Inside a benchtop liquid-handling instrument, one earthed chassis carries the wet units and the fan, on base bosses at x ±62, y 58, 148, 290 and 385, z 14.5 mm from the middle, front and bench. It holds two chambers at x ±62, y 42, 94, 112 and 164; four 110 g pumps at x -39, -3, 33 and 69, y 181 and 251; and a splash wall at x ±74, y 263.5. The housing's rear wall leans forward 12.5 degrees, lies at y 414 where z is 130, and there takes two screws at x ±74 and a 60 mm fan (holes 50 mm apart) behind louvres 123 mm wide; a mains inlet of 47.5 x 27.5 mm passes through at x -45, z 48, housing posts leave 170 mm of width, salty drips are possible, our press brake bends only at 1.5 mm radius, and we need 2,000 a year.

Floor units and a fan on a leaning wall can share one sheet, which then needs only one earth stud. I use 1.5 mm galvanised steel, laser-cut and bent twice, by 90 and 12.5 degrees, both at the brake's radius. The zinc protects its faces from occasional drips.

The floor is 164 mm wide, which leaves 3 mm to the posts on each side. The rear flange stands upright at y 420 and leans forward from z 98, so its upper part lies flat against the housing and the fan blows straight out through a 56 mm hole. Two windows of 30 x 54 mm beside it keep the outer louvres open.

A thread cut in 1.5 mm sheet would give M4 only 1.5 / 0.7 = 2 turns. The holes for the units are therefore sized for pressed-in nuts, studs and standoffs. The inlet's opening is 4 mm larger than the inlet all round, so the two never touch.

CAD program (CadQuery, mm):

```python
"""Chassis."""

from math import cos, radians, sin, tan
import cadquery as cq

WALL = 3
REAR_RIM_Z = 80
REAR_Y = 428
REAR_LEAN = 12.5
GRILLE_Z = 131
CHANNELS = {"A": (138, 175.5), "B": (68, 170.5)}  # y of each chamber's middle; the second number isn't used here
FOOT_X = 62
FOOT_Z = 26
SHEET_T = 1.5
BEND_R = 1.5
CHASSIS_Z, CHASSIS_W, CHASSIS_Y = 14.5, 164, (30, 420)
CHASSIS_SCREWS = [(s * 62, y) for y in (58, 148, 290, 385) for s in (-1, 1)]
SPLASH_SCREWS = [(s * 74, 263.5) for s in (-1, 1)]
PUMP_X = (-39, -3, 33, 69)
PUMP_Y = 216
PUMP_HOLES = 70
FAN, FAN_HOLES, REAR_SCREW_X = (60, 60, 15), [(x, y) for x in (-25, 25) for y in (-25, 25)], 74
INLET_AT = (-45, 48)
INLET_HOLE = (47.5, 27.5)
EARTH_AT = (25, 48)


def slope(angle):
    return tan(radians(angle))


def rear_y(z):
    return REAR_Y - (z - REAR_RIM_Z) * slope(REAR_LEAN)


def rear_wall(z, depth=0):
    """A plane in the leaning rear wall that looks outward."""
    normal = cq.Vector(0, cos(radians(REAR_LEAN)), sin(radians(REAR_LEAN)))
    return cq.Plane(cq.Vector(0, rear_y(z), z) - normal * depth, (1, 0, 0), normal)


DECK_Z = CHASSIS_Z + SHEET_T
BACK = rear_wall(GRILLE_Z, WALL + 0.05)
PUMP_STUDS = [(x, PUMP_Y + s * PUMP_HOLES / 2) for x in PUMP_X for s in (-1, 1)]
TANK_SCREWS = {c: [(s * FOOT_X, y + t * FOOT_Z) for s in (-1, 1) for t in (-1, 1)] for c, (y, _) in CHANNELS.items()}
REAR_SCREWS = [(s * REAR_SCREW_X, 0) for s in (-1, 1)]

# Floor, rear flange, and a lip that lies against the shell's rear wall.
tip_in = BACK.toWorldCoords((0, -36, -SHEET_T))
tip_out = BACK.toWorldCoords((0, -36, 0))
flange_in, flange_out = CHASSIS_Y[1] - SHEET_T / 2, CHASSIS_Y[1] + SHEET_T / 2
bend_in = (flange_in, tip_in.z - (flange_in - tip_in.y) / slope(REAR_LEAN))
bend_out = (flange_out, tip_out.z - (flange_out - tip_out.y) / slope(REAR_LEAN))

body = (
    cq.Workplane("YZ")
    .polyline([
        (CHASSIS_Y[0], CHASSIS_Z),
        (flange_out, CHASSIS_Z),
        bend_out,
        (tip_out.y, tip_out.z),
        (tip_in.y, tip_in.z),
        bend_in,
        (flange_in, DECK_Z),
        (CHASSIS_Y[0], DECK_Z),
    ])
    .close()
    .extrude(CHASSIS_W / 2, both=True)
)
for (y, z), radius in [
    ((flange_out, CHASSIS_Z), BEND_R + SHEET_T),
    ((flange_in, DECK_Z), BEND_R),
    (bend_out, BEND_R + SHEET_T),
    (bend_in, BEND_R),
]:
    body = body.edges(cq.selectors.NearestToPointSelector((0, y, z))).fillet(radius)

floor = [(CHASSIS_SCREWS, 3.4), (PUMP_STUDS, 3), (SPLASH_SCREWS, 4.2), (TANK_SCREWS["A"] + TANK_SCREWS["B"], 7.1)]
for points, d in floor:
    body = body.cut(cq.Workplane("XY", origin=(0, 0, CHASSIS_Z)).pushPoints(points).circle(d / 2).extrude(SHEET_T))

for points, d in (([(0, 0)], FAN[0] - 4), (FAN_HOLES, 3), (REAR_SCREWS, 5.4)):
    body = body.cut(cq.Workplane(BACK).pushPoints(points).circle(d / 2).extrude(2, both=True))

# windows behind the outer louvres
for s in (-1, 1):
    window = (
        cq.Workplane(BACK)
        .center(s * 47, 0)
        .rect(30, 54)
        .extrude(2, both=True)
        .edges(cq.selectors.ParallelDirSelector(BACK.zDir))
        .fillet(3)
    )
    body = body.cut(window)

front = cq.Workplane("XZ", origin=(0, CHASSIS_Y[1] - 5, 0))
depth = REAR_Y - CHASSIS_Y[1] + 5
inlet = (
    front.center(*INLET_AT)
    .rect(INLET_HOLE[0] + 8, INLET_HOLE[1] + 8)
    .extrude(-depth)
    .edges("|Y")
    .fillet(3)
)
earth = (
    cq.Workplane("XZ", origin=(0, CHASSIS_Y[1] - 5, 0))
    .center(*EARTH_AT)
    .circle(4 / 2)
    .extrude(-depth)
)

result = body.cut(inlet).cut(earth)
```
